- Three nested compression springs push on this part, and it pulls a rod through the middle of them. Together they balance a robot's arm.
- Datum: the shoulder on the rod where its Ø40 body drops to an M20 thread. Distances run backward from there, away from the springs.
- The thread ends at 56 mm. Its joint is drawn to 80 kN with an M20 nut, 30 mm across flats and 18 mm high.
- Spring ends, outside diameter and wire: Ø248 x 25 at 34 mm, Ø192 x 19 at 30 mm, Ø148 x 15 at 26 mm.
- Spring forces at the end of normal travel: 16.5, 9.3 and 6.0 kN.
- Housing: Ø260 inside, narrowing from 39 mm back to Ø200 at its floor, 70 mm back. The part must not touch it; the rod is guided elsewhere.
- Dry inside; 300 a year.

Each spring needs a flat seat and something to centre it. A stepped disc does both: each step centres one spring and forms the seat of the next. The steps are Ø196, Ø152 and Ø116, each 2 mm under the bore of its spring.

The rim is Ø232 and 12 mm thick. It reaches past the outer wire's centreline at Ø223, yet clears the narrowing housing. The outer spring bends it at its root by 6 × (16,500 × 13.5 / (π × 196)) / 12² = 15 MPa, so strength is ample.

A Ø20.5 hole passes the thread. At the back a Ø56 recess, 14 mm deep, takes the nut and a socket, and leaves 32 mm clamped between nut and shoulder. The rod's shoulder presses on roughly 900 mm² with 80 kN, or 89 MPa. The nut presses harder: between its Ø27.7 face and the hole's broken edge at Ø21.5 lie only 240 mm², which makes 333 MPa. Plain C45 carries both, as handbooks allow over 400 MPa under a nut on steel of its strength.

All faces are round and share one axis, so the piston is turned from a sawn slice of bar and blackened.

CAD program (CadQuery, mm):

```python
"""Piston. z runs along the rod, toward the springs. The rod's shoulder, the brief's datum, is at z = -136, and distances backward from it run toward -z."""

import cadquery as cq

EDGE = 0.5
OUTER_SPRING = dict(wire=25, outer=248, coils=7, start=-170, end=299, preload=128, hand="right")
MIDDLE_SPRING = dict(wire=19, outer=192, coils=9, start=-166, end=295, preload=134, hand="left")
INNER_SPRING = dict(wire=15, outer=148, coils=11.5, start=-162, end=291, preload=118, hand="right")
SPRINGS = {"Outer spring": OUTER_SPRING, "Middle spring": MIDDLE_SPRING, "Inner spring": INNER_SPRING}
OUTER_SPIGOT, MIDDLE_SPIGOT, INNER_SPIGOT = (spring["outer"] - 2 * spring["wire"] - 2 for spring in SPRINGS.values())
PISTON = dict(
    start=-182,
    outside=[(232, OUTER_SPRING["start"]), (OUTER_SPIGOT, MIDDLE_SPRING["start"]), (MIDDLE_SPIGOT, INNER_SPRING["start"]), (INNER_SPIGOT, -136)],
    inside=[(56, -168), (20.5, -136)],
)


def stepped(start, steps):
    """A list of plain discs, one for each (diameter, end), laid end to end from start."""
    discs = []
    for d, end in steps:
        discs.append(cq.Workplane("XY", origin=(0, 0, start)).circle(d / 2).extrude(end - start))
        start = end
    return discs


def round_piece(start, outside, inside, edge=EDGE):
    """A turned piece with a stepped bore, its outer corners broken."""
    flange, *spigots = stepped(start, outside)
    piece = flange.edges("%CIRCLE").chamfer(edge)
    for spigot in spigots:
        piece = piece.union(spigot.faces(">Z").edges().chamfer(edge))
    for bore in stepped(start, inside):
        piece = piece.cut(bore)

    # Both ends of the narrow bore, then the mouth of the wide one
    piece = piece.edges(cq.selectors.RadiusNthSelector(0)).chamfer(edge)
    return piece.faces("<Z").edges(cq.selectors.RadiusNthSelector(0)).chamfer(edge)


result = round_piece(**PISTON)
```
